Inside a pool robot's sealed box, this part holds the battery down and carries the circuit board above it.
- Datum: the box's floor under the middle of the battery; x across, y rearward, z up.
- Battery: lithium, 0.7 kg, 132.5 × 68 × 38 high. It must lie still in every attitude, also when the robot is set down hard.
- Ribs on the box's floor stand round the battery: 12 high at its ends, with about 0.7 mm of play, and 8 high at its long sides, with 0.4 mm.
- Two foam pads, 32 × 56 × 5, press on it at x ±47; they want about 1.6 mm of squeeze.
- Four posts of the box end at z 12, at x ±80, y -24 and 16; 3.5 mm screws from above.
- Board: 140 × 52, underside at z 50, centre y 10; holes for 2.9 mm screws at x ±65, y -11 and 31. Soldered pins stand out below it.
- A motor hangs down to z 56 ahead of y -18.
- Dry and warm; next to lithium cells.
- 30,000 a year.

One moulding does both jobs. I take flame-retardant ABS, since it lies on a lithium pack.

The plate is 182 × 74 mm and 2.5 mm thick, with its underside at z 41.4. That is 3.4 mm over the battery, so the 5 mm pads are squeezed by 1.6 mm and press the pack on the floor. Their push would bow a plain plate. Two ribs, 12 mm deep, run along its long sides to stiffen it. They reach down beside the pack with 0.7 mm of play and also keep its top from shifting forward or back. Along x the ribs on the box's floor hold it.

The posts stand low, so four hollow legs reach down to them beyond the battery's ends. They are open above, and the screws sit on their floors. The wall stays even, and the cavity forms the legs without slides.

Four short posts lift the board 6 mm off the plate, which leaves room for its soldered pins. The plate's top is at z 43.9, well under the motor.

The part in CadQuery (millimetres):

```python
"""Battery tray, drawn where it sits in the robot: the brief's datum is at (0, 46, 43) here, with the same axes."""

from math import radians, tan
import cadquery as cq


def lean(height, draft=1.0):
    return abs(height) * tan(radians(draft))


def both(*points):
    """Each point, and its mirror image across the middle plane."""
    return [(s * x, *rest) for x, *rest in points for s in (1, -1)]


WALL = 2.5
SEAT_DRAFT = 0.55  # on fits and pilot holes
BOSS_COVE = 1
PILOT = {2.9: 2.3, 3.5: 2.8, 4.2: 3.4}  # for ISO 7049 tapping screws
CLEAR = {2.9: 3.3, 3.5: 4.0, 4.2: 4.8}
BOX_FEET = both((80, 22), (80, 62))
BATTERY_Y = 46
CELL_L = 68
TRAY_Z = 84.4
TRAY_FOOT_Z = 55
BOARD_Y = 56
BOARD_Z = 93
BOARD_SCREWS = both((65, BOARD_Y - 21), (65, BOARD_Y + 21))
FOOT_D = 15
POST_D = 6.4


def post(d, z0, z1, draft=0.75):
    """A boss or a cored hole: d across at z0, with draft toward z1."""
    return cq.Solid.makeCone(
        d / 2,
        d / 2 - lean(z1 - z0, draft),
        abs(z1 - z0),
        cq.Vector(0, 0, z0),
        cq.Vector(0, 0, 1 if z1 > z0 else -1),
    )


def pilot(screw, mouth, floor):
    """The cored hole for a tapping screw; it has its size halfway down."""
    return post(PILOT[screw] + lean(floor - mouth, SEAT_DRAFT), mouth, floor, SEAT_DRAFT)


def placed(shape, points):
    """A copy of the shape at each point."""
    return cq.Workplane("XY").pushPoints(points).eachpoint(lambda loc: shape.moved(loc))


top = TRAY_Z + WALL

plate = (
    cq.Workplane("XY", origin=(0, BATTERY_Y, TRAY_Z))
    .placeSketch(cq.Sketch().rect(182, CELL_L + 6).vertices().fillet(6))
    .extrude(WALL, taper=0.75)
)

# ribs against the pads' push
ribs = (
    cq.Workplane("XY", origin=(0, BATTERY_Y, TRAY_Z))
    .pushPoints([(0, s * (CELL_L / 2 + 1.8)) for s in (1, -1)])
    .rect(168, 2.2)
    .extrude(-12, taper=0.6)
)
inner_roots = cq.selectors.BoxSelector(
    (-85, BATTERY_Y - CELL_L / 2 - 1, TRAY_Z - 0.1),
    (85, BATTERY_Y + CELL_L / 2 + 1, TRAY_Z + 0.1),
)
body = plate.union(ribs).edges(inner_roots).fillet(BOSS_COVE)

# feet below, board posts above
body = (
    body.union(placed(post(FOOT_D, TRAY_Z, TRAY_FOOT_Z, 1.5), BOX_FEET))
    .union(placed(post(POST_D, top, BOARD_Z), BOARD_SCREWS))
    .edges("%CIRCLE")
    .filter(lambda e: min(abs(e.radius() - d / 2) for d in (FOOT_D, POST_D)) < 0.01)
    .fillet(BOSS_COVE)
)

# the feet are hollow, with a screw hole in each floor
pocket = (
    cq.Workplane(obj=post(10.8, top, TRAY_FOOT_Z + WALL, 1.5))
    .faces("<Z")
    .edges()
    .fillet(BOSS_COVE)
    .val()
)
clearance = (
    cq.Workplane("XY", origin=(0, 0, TRAY_FOOT_Z))
    .pushPoints(BOX_FEET)
    .circle(CLEAR[3.5] / 2)
    .extrude(TRAY_Z - TRAY_FOOT_Z)
)

result = (
    body.cut(placed(pocket, BOX_FEET))
    .cut(clearance)
    .cut(placed(pilot(2.9, BOARD_Z, TRAY_Z), BOARD_SCREWS))
)
```
